Before a cryopump is cooled, a roughing line empties it through this port. The line ends in KF40; in storage a blank takes its place.

Measure down from the port's joint face. The mating side is a KF40 flange to ISO 2861 with a 55 mm rim. Its centring ring is 41 mm outside and dips 2 mm into the port. The clamp grips on 15° slopes, is 70 mm across at the jaws and reaches 6 mm below the face.

The port stands upright in a 44 mm hole in the vessel's dome, 3 mm stainless 304. The dome slopes: its outer skin is 31 mm down on the high side, its inner skin 51 mm down on the low side. A cold shield lies 62 mm down; stay 8 mm clear of it. The joint to the dome is permanent.

Expect 1e-8 mbar inside, atmosphere outside and 80 °C during warming. We make 300 pumps a year.

One piece serves as flange and tube, so the only weld is the one at the dome. It is turned from thick 304 tube, which welds to the dome and already has most of the bore.

The joint end follows KF40: a 55 mm rim, 3 mm thick at its edge, with a 15° slope behind it on which the clamp pulls the faces together. A recess of 41.2 mm, 2.5 mm deep, centres the ring and leaves 0.5 mm below its lip.

The bore is 40 mm throughout, so the port does not throttle a KF40 line. The tube is 43.9 mm outside, which locates it in the 44 mm hole and leaves a wall of about 2 mm.

The length of 52 mm brings the lower end just past the dome's lowest inner edge, and keeps 10 mm from the shield. Above the dome, the clamp has room to close round the rim.

CAD program (build123d, mm):

```python
"""Roughing port, drawn upside down: z runs down from the joint face into the vessel."""

from math import radians, tan
from build123d import *

SLIP = 0.1
KF40 = (55, 41.2, 44, 40, 42)
KF_RIM = 3
KF_RECESS = 2.5
KF_SLOPE = tan(radians(15))
KF_PORT_L = 52
CENTRE = [(0, 0)]


def boss(d, z0, z1, at=CENTRE, mode=Mode.ADD):
    with Locations(*[(x, y, (z0 + z1) / 2) for x, y in at]):
        Cylinder(d / 2, abs(z1 - z0), mode=mode)


def bore(d, z0, z1, at=CENTRE):
    boss(d, z0, z1, at, Mode.SUBTRACT)


def revolved(section, mode=Mode.ADD):
    revolve(Face(Wire.make_polygon([(d / 2, 0, z) for d, z in section])), Axis.Z, mode=mode)


def kf_flange(size, neck, length):
    """An ISO 2861 KF flange, its face on z = 0."""
    outside, recess = size[:2]
    revolved([(0, 0), (outside, 0), (outside, KF_RIM), (neck, KF_RIM + (outside - neck) / 2 * KF_SLOPE), (neck, length), (0, length)])
    bore(recess, 0, KF_RECESS)


size = KF40

with BuildPart() as part:
    kf_flange(size, size[2] - SLIP, KF_PORT_L)
    bore(size[3], 0, KF_PORT_L)

result = part.part
```
